This beam carries the wet stores at the bottom of a vending kiosk. Three go into each machine, 450 a year, all alike.

It spans level between two side rails of the welded steel frame, whose inner faces are 1,411 mm apart, and is welded to both. The rails are 60 mm high, and the beam's underside is flush with theirs. A sheet steel tray lies loose on top. Its wall is sealed against the rails, so the beam may be no more than 45 mm high.

The worst-placed beam carries a full milk fridge, two full waste bins and its share of the tray: 1,100 N. Take it all at mid-span. A sag of 5 mm does no harm. Leaks may reach it.

I take box tube 40 x 40 x 2 in S235. It stays under the 45 mm limit, gives the tray a flat 32 mm seat, and welds to the rails without brackets.

All the load at mid-span gives 1,100 x 1,411 / 4 = 388 N m. With a modulus of about 3,470 mm³ that is 112 MPa, under half the yield of 235. The sag is 1,100 x 1,411³ / (48 x 210,000 x 69,400) = 4.4 mm, just inside the limit. In use the load is spread, so both figures come out lower.

The tray lies loose, so the tube needs no holes: one square saw cut at each end and it is done. Without holes, water has no way in once the ends are welded shut against the rails. It is powder coated with the frame.

The part in FreeCAD (millimetres):

```python
"""Floor beam."""

import FreeCAD as App
import Part
from FreeCAD import Vector

WIDTH = 1500
SKIN = 1.5
TUBE_W, TUBE_WALL, TUBE_R = 40, 2, 4
PACKING = 3  # what the welded frame may stray: every sheet stands so far off it, on packers or seals
POST_X = WIDTH / 2 - 2 * SKIN - PACKING - TUBE_W / 2
SIDE_X = POST_X + SKIN
BEAM_L = 2 * SIDE_X - TUBE_W


def rounded_bar(length, w, h, r):
    """Along z about its middle, its long edges rounded."""
    bar = Part.makeBox(w, h, length, Vector(-w / 2, -h / 2, -length / 2))
    return bar.makeFillet(r, [e for e in bar.Edges if e.BoundBox.ZLength > length / 2])


def tube(length, h, w=TUBE_W):
    """Along z about its middle, w wide along x and h along y."""
    outside = rounded_bar(length, w, h, TUBE_R)
    inside = rounded_bar(length, w - 2 * TUBE_WALL, h - 2 * TUBE_WALL, TUBE_R - TUBE_WALL)
    return outside.cut(inside)


result = tube(BEAM_L, TUBE_W)
Part.show(result)
```
